We need the cover for a small quadcopter's video deck, 3,000 a year, with little money for tooling. Zero is the deck's top, on the middle plane, midway between the rotors.

Under it sits a hot video unit, 44 x 38 x 14.5 mm, centred on y 0.8, with 1.1 mm cable ties over it; its sides need air. Screw heads, 3.5 across and 1.3 high, stand on the deck above its posts at (±13.3, 37) and (0, -44). M2 screws hold the cover: one rises at (0, -34.7) with 3.4 mm showing, and two come from ahead at (±13.6, 40.5, 3.9), splayed 6 degrees, with 3.3 mm showing. It comes off often.

A camera fills x ±10.2 at the front. Antenna tubes, about 7 mm thick and 14.5 long, have their outer tips at (±19.8, -37.2, 19.1) and point 27 degrees out from straight back and 25 up. Their legs are joined on the deck by a bridge 5 mm high, from y -34.9 to -27.2, which bends round the cover's rear screw and keeps 2.7 mm off that screw's axis. The bridge's own two screws at (±5, -30.7) stand 6.4 mm high. Front propellers sweep to x 19.7. An upside-down landing presses with 39 N.

Polycarbonate takes knocks well and moulds thin, so the shell is injection moulded with a 1.1 mm wall and 1.5 degrees of draft.

It stands on three feet: two front pillars and the tip of the tail. Each fits over a screw head with a 4 mm socket, so the shell locates itself and passes its load down beside the posts. The 39 N on the roof is still to be tested.

The shell's body is only 35 mm wide, so the 38 mm unit stands out through side arches into the air. They are 15.9 mm high: 14.5 for the unit, 1.1 for a tie and 0.3 of play. A pip inside stops 0.5 mm above the unit's rear. Hoods cover the inner ends of the antenna tubes.

Frequent removal calls for brass inserts. The tail boss is cored upright for one. The two holes in the front legs lie across the mould's opening, so they are drilled afterwards; that keeps the mould free of slides.

The model, in CadQuery:

```python
"""Canopy. The origin lies on the middle plane, on top of the deck."""

import math
import cadquery as cq

HEAD_H = 1.3
INSERT_D, INSERT_L = 3, 3
LEAD_IN = 0.3  # at the mouths of sockets and insert holes
POST_X, POST_Y, TAIL_Y = 13.3, 37, -44
POSTS = [(-POST_X, POST_Y), (POST_X, POST_Y), (0, TAIL_Y)]
LEG_SCREW_X, LEG_SCREW_Z, LEG_SCREW_OUT = 13.6, 3.9, 6
BOSS_Y = -34.7  # the third screw runs up through the deck
PRONG_Y = 40.5
VIDEO_H = 14.5
TIE_T, TIE_PLAY = 1.1, 0.3  # a 2.5 mm cable tie over the unit, and the gap above it
NOTCH_Y = (-9.3, 4.5, 15)
CHEEK_Y = PRONG_Y  # where the two front screws come out of the parts ahead
WALL, DRAFT = 1.1, 1.5
SKIRT, REACH = 2, 70  # the lofts start this far below the deck, and the cuts run out this far
SPANS = 16  # in each section's spline
CANOPY = [(-47.6, 1.2, -0.5, 2.3), (-47.3, 2.1, 1.6, 2.3), (-46.3, 3.3, 4.3, 2.3), (-44, 4.6, 7.7, 2.3),
          (-40, 5.6, 11.4, 2.4), (-35, 6.7, 14.5, 2.5), (-28, 8.7, 17, 2.6), (-20, 11, 18.6, 2.7),
          (-10, 12.6, 19.9, 2.5), (0, 13.8, 20.5, 2.5), (9, 15.1, 20.7, 2.6), (17, 16.5, 20.6, 2.8),
          (24, 17.4, 20.1, 3.1), (30, 17.5, 18.9, 3.6), (36, 17.1, 17, 4.1), (42, 16.2, 14.7, 4.6)]
ROOM_FROM = 3  # the first hollow row; the tip of the tail is solid
BAY_Z = VIDEO_H + 0.5
ARCH_Y, WEB_Z = -2, 10
ARCH_Z = VIDEO_H + TIE_T + TIE_PLAY  # level all along, with no relief at each tie
ARCH_R = 6  # into the front leg, a little tight, so that it clears the video unit's front edge
RIM = [(-42.2, 0, 4), (-38, 2.8, 8), (-33, WEB_Z, 4), (ARCH_Y - 4, WEB_Z, 0), (ARCH_Y, ARCH_Z, 0),
       (23.2, ARCH_Z, ARCH_R), (33.8, 0, 0)]
NOSE_Y = PRONG_Y - 0.4
NOSE = [(0, 36, 14), (9.5, NOSE_Y, 0), (20, NOSE_Y, 0), (20, 50, 0)]
HOOD_AT, HOOD_OUT, HOOD_SPRING, HOOD_BLEND = (13.9, -26.3), 24, 12, 3.3
HOOD = [(-10, 5.4, 19.7, 2.3), (-3, 5.4, 19.1, 2.3), (4, 5.5, 18.5, 2.4), (11, 5.9, 18.1, 2.5),
        (18, 6.9, 17.9, 2.5), (25, 8.1, 17.6, 2.5), (32, 8.4, 17.1, 2.4), (39, 7, 16, 2.2)]
MOUTH_X, MOUTH_OUT, MOUTH_R = 6.6, 33, 3
MOUTH_EDGE = [(x, HOOD_AT[1] + (x - HOOD_AT[0]) * math.tan(math.radians(MOUTH_OUT))) for x in (MOUTH_X, 30)]
MOUTH = [(MOUTH_X, -50, 0), (30, -50, 0), (*MOUTH_EDGE[1], 0), (*MOUTH_EDGE[0], MOUTH_R)]
HOOD_END_Y = -31
UNDER_HOOD = [(4, ARCH_Y, 0), (16, HOOD_END_Y, 0), (REACH, HOOD_END_Y, 0), (REACH, ARCH_Y, 0)]
HOOD_RIM = [(HOOD_END_Y, 0, 0), (ARCH_Y, 0, 0), (ARCH_Y, ARCH_Z, 0), (NOTCH_Y[0] - 3, ARCH_Z, 30), (HOOD_END_Y, VIDEO_H, 0)]
SPINE_H, SPINE_R = 0.45, 1
SPINE = [(3.9, -28, 3.5), (3.9, 13, 12), (10.6, 28.5, 1.5), (6.2, 31.4, 1.5), (0, 20.8, 1.5)]
BOSS_D, BOSS_DRAFT = 5, 0.75
PILLAR_R = 2.8
PILLAR = [(POST_X - PILLAR_R, POST_Y - PILLAR_R, PILLAR_R), (25, POST_Y - PILLAR_R, 0), (25, 45, 0), (POST_X - PILLAR_R, 45, 0)]
TAIL = [(-2 * PILLAR_R, TAIL_Y - PILLAR_R, 0), (2 * PILLAR_R, TAIL_Y - PILLAR_R, 0),
        (2 * PILLAR_R, TAIL_Y + PILLAR_R, 0), (-2 * PILLAR_R, TAIL_Y + PILLAR_R, 0)]
SHUT_OFF = 3
EASE_X, EASE_Y, EASE_L, EASE_H, EASE_R = 10.9, 39, 5, 12, 1
SOCKET_D, SOCKET_L = 4, HEAD_H + 0.2  # each foot is located by the head of a deck screw
BOSS_CORE, BOSS_CORE_L, TAIL_CORE_L = 2.5, 12, 4.7  # cored holes
LEG_CORE, LEG_CORE_Y, LEG_CORE_L = (2.7, 2), POST_Y - 0.8, 11.5  # behind the insert
LEG_HOLE_L = 3.9
PIP_D, PIP_Y = 2.8, -21
ROOT_R = 0.4  # at the roots of bosses


def both_sides(half):
    """A whole outline from one half; corners on x = 0 are shared."""
    back = [(-x, y, r) for x, y, r in half[::-1]]
    first = half[:-1] if half[-1][0] == 0 else half
    return first + (back[:-1] if half[0][0] == 0 else back)


def outline(corners):
    """A closed wire, anticlockwise through the corners (x, y, radius)."""
    face = cq.Face.makeFromWires(cq.Wire.makePolygon([(x, y, 0) for x, y, _ in corners], close=True))
    for x, y, r in corners:
        if r:
            corner = min(face.Vertices(), key=lambda v: (v.Center() - cq.Vector(x, y, 0)).Length)
            face = face.fillet2D(r, [corner])
    return face.outerWire()


def prism(plane, corners, length, both=False):
    """A straight extrusion of an outline."""
    return cq.Workplane(plane).placeSketch(cq.Sketch().face(outline(corners))).extrude(length, both=both)


def drafted(wire, z, height, taper):
    """A solid from a wire set at height z, up or down, with sharp corners kept sharp; it narrows if taper > 0."""
    end = wire.offset2D(-abs(height) * math.tan(math.radians(taper)), "intersection")[0]
    return cq.Workplane(obj=cq.Solid.makeLoft(
        [wire.moved(cq.Location((0, 0, z))), end.moved(cq.Location((0, 0, z + height)))], True))


def stud(y, d, z, height, draft):
    """A round boss on the middle plane, of diameter d at height z and wider upwards."""
    return cq.Workplane(obj=cq.Solid.makeCone(
        d / 2, d / 2 + height * math.tan(math.radians(draft)), height, cq.Vector(0, y, z)))


def leg_plane(side):
    """Where a front screw comes to a leg of the canopy, facing out along the screw."""
    out = math.radians(LEG_SCREW_OUT)
    return cq.Plane((side * LEG_SCREW_X, CHEEK_Y, LEG_SCREW_Z), (0, 0, 1), (side * math.sin(out), math.cos(out), 0))


def dome_section(y, half, high, full, base, spring):
    """An arch across y: drafted flanks from base up to spring, then a superellipse up to high."""
    slope = math.tan(math.radians(DRAFT))
    lean = min(slope * (high - spring), half / 3)
    turns = [k * math.pi / 400 for k in range(401)]
    rises = [0, *(math.sin(t) ** (2 / full) for t in turns[1:-1]), 0]
    fine = [cq.Vector((half - lean * rise) * math.copysign(abs(math.cos(t)) ** (2 / full), math.cos(t)), y, spring + (high - spring) * rise)
            for t, rise in zip(turns, rises)]
    if spring > base:
        foot = half + slope * (spring - base)
        fine = [cq.Vector(foot, y, base), *fine, cq.Vector(-foot, y, base)]
    run = [0]
    for a, b in zip(fine, fine[1:]):
        run.append(run[-1] + (b - a).Length)
    points = [fine[0]]
    i = 0
    for along in (run[-1] * k / SPANS for k in range(1, SPANS)):
        while run[i + 1] <= along:
            i += 1
        points.append(fine[i] + (fine[i + 1] - fine[i]) * ((along - run[i]) / (run[i + 1] - run[i])))
    ways = [cq.Vector(-slope, 0, way).normalized() * (run[-1] / SPANS) for way in (1, -1)]
    arch = cq.Edge.makeSpline([*points, fine[-1]], tangents=ways, parameters=list(range(SPANS + 1)), scale=False)
    return cq.Wire.assembleEdges([arch, cq.Edge.makeLine(fine[-1], fine[0])])


def dome(rows, spring, wall=0):
    """A smooth solid along y through the rows; with a wall, the room inside it."""
    if wall:
        near = [(rows[max(k - 1, 0)], rows[min(k + 1, len(rows) - 1)]) for k in range(len(rows))]
        rows = [(row[0], *(row[i] - wall * math.hypot(1, (b[i] - a[i]) / (b[0] - a[0])) for i in (1, 2)), row[3])
                for row, (a, b) in zip(rows, near)]
    return cq.Workplane(obj=cq.Solid.makeLoft([dome_section(*row, -SKIRT - wall, spring) for row in rows]))


def seams(body, first, second):
    """The edges where a face of the first list meets another face of the second."""
    def has(face, edge):
        return any(edge.isSame(other) for other in face.Edges())

    return [edge for edge in body.val().Edges()
            if any(not a.isSame(b) and has(b, edge) for a in first if has(a, edge) for b in second)]


def shoulders(body, hood, blend):
    """The body with an antenna hood blended into each side."""
    right = hood.rotate((0, 0, 0), (0, 0, 1), HOOD_OUT).translate((*HOOD_AT, 0))
    whole = body.union(right).union(right.mirror("YZ"))
    curved = whole.faces("%BSPLINE").vals()
    return whole.newObject(seams(whole, curved, curved)).fillet(blend)


def canopy_skin():
    """The canopy as one solid, before it is hollowed and its rim is cut."""
    body = dome(CANOPY, -SKIRT)
    spine = (
        prism("XY", both_sides(SPINE), BAY_Z)
        .translate((0, 0, BAY_Z))
        .intersect(body.translate((0, 0, SPINE_H)))
    )
    spine = spine.faces("%BSPLINE").edges().fillet(SPINE_R)
    skin = shoulders(body, dome(HOOD, HOOD_SPRING), HOOD_BLEND).union(spine)
    for height, taper in ((BAY_Z, -DRAFT), (-BAY_Z - 2 * SKIRT, DRAFT)):
        nose = drafted(outline(both_sides(NOSE)), BAY_Z, height, taper)
        mouth = drafted(outline(MOUTH), BAY_Z, height, taper)
        skin = skin.cut(nose).cut(mouth).cut(mouth.mirror("YZ"))
    return skin


def canopy_room():
    """The room under the canopy and in its upright holes; it runs on past the open ends."""
    room = shoulders(dome(CANOPY[ROOM_FROM:], -SKIRT, WALL), dome(HOOD, HOOD_SPRING, WALL), HOOD_BLEND + WALL)
    # Two pillars run into the front legs, the tip of the tail is the third foot, and a boss stands ahead of it.
    pillar = drafted(outline(PILLAR), -2 * SKIRT, 2 * BAY_Z, -BOSS_DRAFT)
    room = (
        room.cut(pillar)
        .cut(pillar.mirror("YZ"))
        .cut(drafted(outline(TAIL), -2 * SKIRT, 2 * BAY_Z, -BOSS_DRAFT))
        .cut(stud(BOSS_Y, BOSS_D, -2 * SKIRT, 2 * BAY_Z, BOSS_DRAFT))
    )
    # A pip under the spine ends just above the rear of the video unit.
    room = room.cut(stud(PIP_Y, PIP_D, BAY_Z, BAY_Z, DRAFT))

    faces = room.faces().vals()
    roof = max(faces, key=lambda face: face.Area())
    feet = [face for face in faces
            if any(face.distance(cq.Vertex.makeVertex(x, y, INSERT_L)) < PILLAR_R * 1.1 for x, y in POSTS)]
    room = room.newObject(seams(room, [roof], feet + room.faces("%CONE").vals())).fillet(ROOT_R)

    ease = (
        cq.Workplane("XY", origin=(0, EASE_Y + EASE_L / 2, 0))
        .placeSketch(cq.Sketch().rect(2 * EASE_X, EASE_L).vertices().fillet(EASE_R))
        .extrude(EASE_H, taper=SHUT_OFF)
    )
    room = room.union(ease)
    for x, y, d, depth in (*((x, y, SOCKET_D, SOCKET_L) for x, y in POSTS), (0, BOSS_Y, INSERT_D, INSERT_L)):
        room = room.union(cq.Workplane("XY", origin=(x, y, -SKIRT)).circle(d / 2).extrude(SKIRT + depth))
        room = room.union(cq.Workplane(obj=cq.Solid.makeCone(
            d / 2 + 2 * LEAD_IN, d / 2 - LEAD_IN, 3 * LEAD_IN, cq.Vector(x, y, -LEAD_IN))))
    for y, start, end in ((TAIL_Y, SOCKET_L, TAIL_CORE_L), (BOSS_Y, INSERT_L, BOSS_CORE_L)):
        room = room.union(
            cq.Workplane("XY", origin=(0, y, start)).circle(BOSS_CORE / 2).extrude(end - start, taper=BOSS_DRAFT))
    leg_cores = (
        cq.Workplane("XY", origin=(0, 0, SOCKET_L))
        .pushPoints([(-POST_X, LEG_CORE_Y), (POST_X, LEG_CORE_Y)])
        .slot2D(*LEG_CORE)
        .extrude(LEG_CORE_L - SOCKET_L, taper=BOSS_DRAFT)
    )
    return room.union(leg_cores)


def under_rim():
    """All that lies below the canopy's rim, but for its boss."""
    hood = prism("YZ", HOOD_RIM, REACH, both=True).intersect(prism("XY", UNDER_HOOD, 2 * ARCH_Z))
    below = [(-REACH, 0, 0), (-REACH, -REACH, 0), (REACH, -REACH, 0), (REACH, 0, 0), *RIM[::-1]]
    return (
        hood.union(hood.mirror("YZ"))
        .union(prism("YZ", below, REACH, both=True))
        .cut(cq.Workplane("XY", origin=(0, BOSS_Y, 0)).circle(BOSS_D / 2 + LEAD_IN).extrude(WEB_Z + 1))
    )


canopy = canopy_skin().cut(canopy_room()).cut(under_rim())

# The insert holes in the legs, countersunk and clear outwards
insert_r = INSERT_D / 2
leg_hole = (
    cq.Workplane("XZ")
    .polyline([(0, -LEG_HOLE_L), (insert_r, -LEG_HOLE_L), (insert_r, -LEAD_IN),
               (insert_r + LEAD_IN, 0), (insert_r + LEAD_IN, LEG_HOLE_L), (0, LEG_HOLE_L)])
    .close()
    .revolve(360, (0, 0, 0), (0, 1, 0))
)
for side in (-1, 1):
    canopy = canopy.cut(cq.Workplane(obj=leg_hole.val().moved(cq.Location(leg_plane(side)))))

result = canopy
```
